This closes a capacitor can of 73.6 mm bore against 8 bar and insulates its two poles.

Heights are from its underside, positions from the can's axis. The can supports it on a 45° flank through radius 33.8 at height 0. It is held down by a curled lip, a round of radius 2.5 centred at radius 35.5, height 8.25. Under the lip a ring, 68 bore, 1.9 x 3, must be squeezed to 2.25.

Two aluminium posts stand at x = ±15.85, from -3.85 to 16.15: knurled shank 14, groove 12.5 x 2 below a 17 head, 7.6 high. They take 2.5 Nm.

The wound roll, with a 10 mm core, ends at -10.45 and must be centred and pressed down. Folded tabs fill the space below each post, 10 mm wide.

A rubber vent button, flange 7.6 inside, needs a 5 mm hole, 2.5 long, at y = 18. An end plate at 11.15 has a slot, 10 x 20, centred at y = 14.5, for the vent to blow through and for reading polarity, and a pocket, 8 x 2.5, at (17, -18) for keying.

Phenolic insulates, stays rigid when hot and can be pressed round the posts, so each post is sealed and keyed in one step.

The disc is 9.5 mm thick. As a plain plate it would see 1.24 × 0.8 × 34² / 9.5² = 13 MPa at 8 bar; the holes raise that. Its lower edge is a 45° seat for the can's flank, and its upper edge a 45° shoulder under the lip. The ring lies on a step at 3.5 mm, which leaves it 2.25 mm. Collars 1 mm high surround the post heads.

Underneath, a peg enters the core by 10 mm and widens by 2° a side to wedge there. Two ribs, 3 mm thick, bite 1.5 mm into the roll's paper margin. They stand at ±70° to the line of the posts, clear of the tabs.

The vent hole has a lead-in cone on the inside, where the button enters. Plus and minus are raised in view of the slot. A 5 mm pip reaches 1.85 mm into the plate's pocket, so a plate turned on the cover will not seat.

CAD program (CadQuery, mm):

```python
"""Cover."""

import cadquery as cq
from math import radians, sqrt, tan

SHEET = 2
PAD_T = 0.5
CAN_R, CASE_L = 38, 142
CURL_R = 2.5
WALL = 1.2
FLOOR_T = 5
BEAD_DEPTH = 2.5
SLEEVE_T = 0.4
CAN_L = CASE_L - 2 * SLEEVE_T
COVER_R, COVER_T, STEP_R, STEP_Z = 36.6, 9.5, 34, 3.5
COLLAR_D, COLLAR_H = 21, 1
RIB_T, RIB_REACH, RIB_BITE, RIB_ANGLES = 3, 30, 1.5, (70, -70)  # between the poles, clear of the welds
PEG_L, PEG_TIP_R, PEG_TAPER = 10, 2.5, 2  # the peg widens from the core's size and wedges in it
SEAL_T = 3
SEAL_SQUEEZE = 0.75
DRAFT = 1.5
VENT_Y = 18
DISH_D = 14
DISH_DEPTH = 1.8
VENT_HOLE, VENT_LAND, VENT_LEAD, VENT_WELL = 5, 2.5, 0.5, 8
SIGN_L, SIGN_W, SIGN_H, SIGN_PITCH, SIGN_Y = 3.4, 0.8, 0.4, 5, 9  # minus and plus, read through the slot
PIP_D, PIP_H, PIP_AT = 5, 3.5, (17, -18)  # the plate seats only with its slot over the vent
POST_PITCH, POST_D, POST_PROUD, POST_CHAMFER = 31.7, 17, 5, 0.3
POST_L, POST_HEAD, SHANK_D = 20, 7.6, 14
KEY_D, KEY_W = 12.5, 2  # groove that keys the post in the cover
KEY_Z = POST_L - POST_HEAD - KEY_W
ROLL_L = 115
CORE_D = 10
CAN_X = SHEET + PAD_T + SLEEVE_T
PLATE_X = SHEET + PAD_T + CASE_L
POST_X = PLATE_X + POST_PROUD
POST_Z = POST_X - CAN_X - POST_L
BEAD_Z = CAN_L - 2 * CURL_R + SEAL_SQUEEZE - SEAL_T - STEP_Z
RIB_H = BEAD_Z - FLOOR_T - ROLL_L + RIB_BITE
VENT_Z = COVER_T - DISH_DEPTH - VENT_LAND
POST_PLACES = [(-POST_PITCH / 2, 0), (POST_PITCH / 2, 0)]


def peg_r(length):
    """Radius of the peg, so far from its tip."""
    return CORE_D / 2 + length * tan(radians(PEG_TAPER))


def make_terminal():
    """The shank is knurled against turning in the cover; the knurl is not drawn."""
    return (
        cq.Workplane("XY")
        .circle(SHANK_D / 2).extrude(KEY_Z)
        .faces(">Z").workplane().circle(KEY_D / 2).extrude(KEY_W)
        .faces(">Z").workplane().circle(POST_D / 2).extrude(POST_HEAD)
        .faces("<Z or >Z").edges().chamfer(POST_CHAMFER)
    )


seat_r = CAN_R - BEAD_DEPTH - WALL * sqrt(2)  # the 45 degree seat lies on the bead's flank
shoulder = CAN_R + CAN_L - BEAD_Z - CURL_R * (2 + sqrt(2))  # r + z of the cone that takes the gas load to the lip
peg_h = RIB_H - RIB_BITE + PEG_L
cover = (
    cq.Workplane("XZ")
    .polyline([
        (0, -peg_h), (peg_r(0), -peg_h), (peg_r(peg_h), 0), (seat_r, 0), (COVER_R, COVER_R - seat_r),
        (COVER_R, STEP_Z), (STEP_R, STEP_Z), (STEP_R, shoulder - STEP_R), (shoulder - COVER_T, COVER_T),
        (0, COVER_T),
    ])
    .close()
    .revolve(360, (0, 0, 0), (0, 1, 0))
    .faces("<Z").edges().fillet(PEG_TIP_R)
)

# ribs hold the winding down on the floor
rib = cq.Workplane("YX").rect(RIB_T, 2 * RIB_REACH).extrude(RIB_H, taper=DRAFT)
for angle in RIB_ANGLES:
    cover = cover.union(rib.rotate((0, 0, 0), (0, 0, 1), angle))

for x, y in POST_PLACES:
    collar = cq.Solid.makeCone(COLLAR_D / 2 + 0.5, COLLAR_D / 2, COLLAR_H, pnt=cq.Vector(x, y, COVER_T))
    cover = cover.union(cq.Workplane(obj=collar))

top = cq.Workplane("XY", origin=(0, 0, COVER_T))
pip = top.center(*PIP_AT).circle(PIP_D / 2).extrude(PIP_H, taper=DRAFT)
bars = (
    cq.Workplane("XY", origin=(0, SIGN_Y, COVER_T))
    .rarray(SIGN_PITCH, 1, 2, 1)
    .rect(SIGN_L, SIGN_W)
    .extrude(SIGN_H)
)
upright = (
    cq.Workplane("XY", origin=(SIGN_PITCH / 2, SIGN_Y, COVER_T))
    .rect(SIGN_W, SIGN_L)
    .extrude(SIGN_H)
)
cover = cover.union(pip).union(bars).union(upright)

vent = (
    cq.Workplane("XZ", origin=(0, VENT_Y, 0))
    .polyline([
        (0, 0),
        (VENT_WELL / 2 + VENT_Z * tan(radians(DRAFT)), 0),
        (VENT_WELL / 2, VENT_Z),
        (VENT_HOLE / 2 + VENT_LEAD, VENT_Z),
        (VENT_HOLE / 2, VENT_Z + 2 * VENT_LEAD),
        (VENT_HOLE / 2, COVER_T - DISH_DEPTH),
        (DISH_D / 4, COVER_T - DISH_DEPTH),
        (DISH_D / 2, COVER_T),
        (0, COVER_T),
    ])
    .close()
    .revolve(360, (0, 0, 0), (0, 1, 0))
)
cover = cover.cut(vent)

terminal = make_terminal()
for x, y in POST_PLACES:
    cover = cover.cut(terminal.translate((x, y, POST_Z - BEAD_Z)))

result = cover
```
